Wearers of a prosthetic arm turn its hand with their other hand and expect it to stay put. This part locks the wrist, and a fingertip's push frees it.

All radii are from the wrist's axis; lengths are from the fixed rim's face.
- The rim reaches from radius 16 to 18.5. Its notches are 3.175 mm wide and 2.8 deep.
- The part slides radially in the hand's ring, in a slot 3.24 mm wide that runs from 3.6 behind the face to 2.65 ahead and starts at radius 7.9.
- A 3 mm spring pushes it outward; at rest the spring ends at radius 11.
- A fixed collar, from 0.3 behind the face, has an inner radius of 18.8 and must keep the part in.
- The ring's outside has a radius of 26.
- Twist: 3.5 N m. Sweat and rain. 100 a year.

The load acts at radius 17.25: 3,500 / 17.25 = 203 N. A flat bolt cut from stainless sheet takes this on its rolled faces, and the whole outline comes from one laser cut.

The sheet is 3.04 mm thick, which leaves 0.135 mm of play in the notch. The tooth reaches 2.5 mm behind the rim's face, so it bears on 2.5 × 2.5 mm, at 32 N/mm², and stays 0.3 mm off the notch's floor. Its shoulder lies at radius 18.58, just under the collar, which stops it there.

Pressed in by 3.1 mm, the shoulder is at 15.48 and clears the rim's bore by 0.5 mm. The foot, at radius 11 when at rest, then meets the slot's floor at 7.9. The head's underside starts at 29.1, so it is at 26 by then and doesn't sink below the ring's outside. The stem is 2.4 mm wide and passes in front of the collar. The head is 6.5 mm long for the fingertip, with 1 mm rounded corners.

The part in build123d (millimetres):

```python
"""Lock bolt. X runs along the wrist's axis toward the fingers, with the fixed rim's face at X = -0.4; Y is the radius from that axis."""

from build123d import *

LOCK_THICK = 3.04
LOCK_X, LOCK_RADII, LOCK_HEAD = (-2.9, -0.3, 2.1), (11, 18.58, 29.1), (6.5, 1.8)  # back of tooth, back and front of stem; foot, tooth, head


def lock_bolt_outline():
    (tooth, back, front), (foot, shoulder, neck), (length, height) = LOCK_X, LOCK_RADII, LOCK_HEAD
    with BuildSketch() as outline:
        Polygon((tooth, foot), (front, foot), (front, neck), (back + length, neck), (back + length, neck + height), (back, neck + height), (back, shoulder), (tooth, shoulder), align=None)
        fillet(outline.vertices().group_by(Axis.Y)[-1], 1)
    return outline.sketch


with BuildPart() as piece:
    extrude(lock_bolt_outline(), LOCK_THICK)

result = piece.part
```
